After a circuit breaker trips, this spring returns its handle to OFF. Positions in mm from the handle's pivot, at OFF, seen with x to the right and z up.

- The handle turns 80° clockwise to ON.
- The spring lies in a ring-shaped recess of the handle, round a 4.2 mm hub, in a 6.8 mm bore, 4.2 deep. The recess opens away from the viewer.
- At the recess's floor, one end presses down on a ledge of the handle at z −3.0, between x −4.2 and 0.
- The other end leaves through the outermost 0.9 mm of the recess, passes the handle's 6 mm radius and bears on the right-hand side of a fixed 2 mm post at (0.7, −8.0).
- Torque on the handle: at least 6 N mm at OFF, at most 12 N mm at ON.
- Used indoors in a closed case. We need 2 million a year.

A torsion spring wound from spring steel wire suits a ring-shaped space with one fixed and one turning leg.

The wire is 0.45 mm and the mean diameter 5.6 mm, so the coils clear both hub and bore. As fitted there are 6.85 turns. The rate is 206000 x 0.45⁴/(64 x 5.6 x 6.85) = 3.4 N mm per radian. Fitted with 110° of preload, it gives 6.6 N mm at OFF, and after 80° more, 11.4 N mm at ON. The wire then carries 32 x 11.4/(π x 0.45³) = 1270 MPa, which drawn spring wire of this size can bear.

It is wound left-handed, so turning to ON tightens it. The inside shrinks to about 5.0 mm, still clear of the 4.2 mm hub. The coils lie nearly closed and take 3.9 mm of the 4.2 mm depth.

The fixed leg is 8 mm long and reaches 1 mm past its contact with the post. The moving leg is 3.8 mm long and ends on the ledge.

The model, in build123d:

```python
"""Handle spring, as fitted at OFF; free, it is wound 110° less.

The coils' axis is z, which points to the brief's viewer, and z 0 is the fixed leg's centre line.
Turned 215° anticlockwise about z, the model's x and y are the brief's x and z.
"""

from math import cos, radians, sin
from build123d import *

HANDLE_SPRING = (0.45, 2.8, 4.7, 215, 2465, 8, 3.8, 110)
COIL_GAP = 0.05


def polar(r, angle, start=(0, 0)):
    return start[0] + r * cos(radians(angle)), start[1] + r * sin(radians(angle))


spring = HANDLE_SPRING

wire, r, y, angle, wound, fixed, moving, _ = spring
pitch = wire + COIL_GAP
with BuildPart() as piece:
    with BuildLine() as path:
        turns = Helix(pitch, pitch * wound / 360, r, lefthand=True)
    with BuildSketch(Plane(turns @ 0, z_dir=(0, -1, 0))):
        Circle(wire / 2)
    sweep(path=path.line, is_frenet=True)
    for end, leg in ((0, -fixed), (1, moving)):
        extrude(piece.faces().filter_by(GeomType.PLANE).sort_by_distance(turns @ end)[0], leg, dir=polar(1, -90 - end * wound))

result = piece.part
```
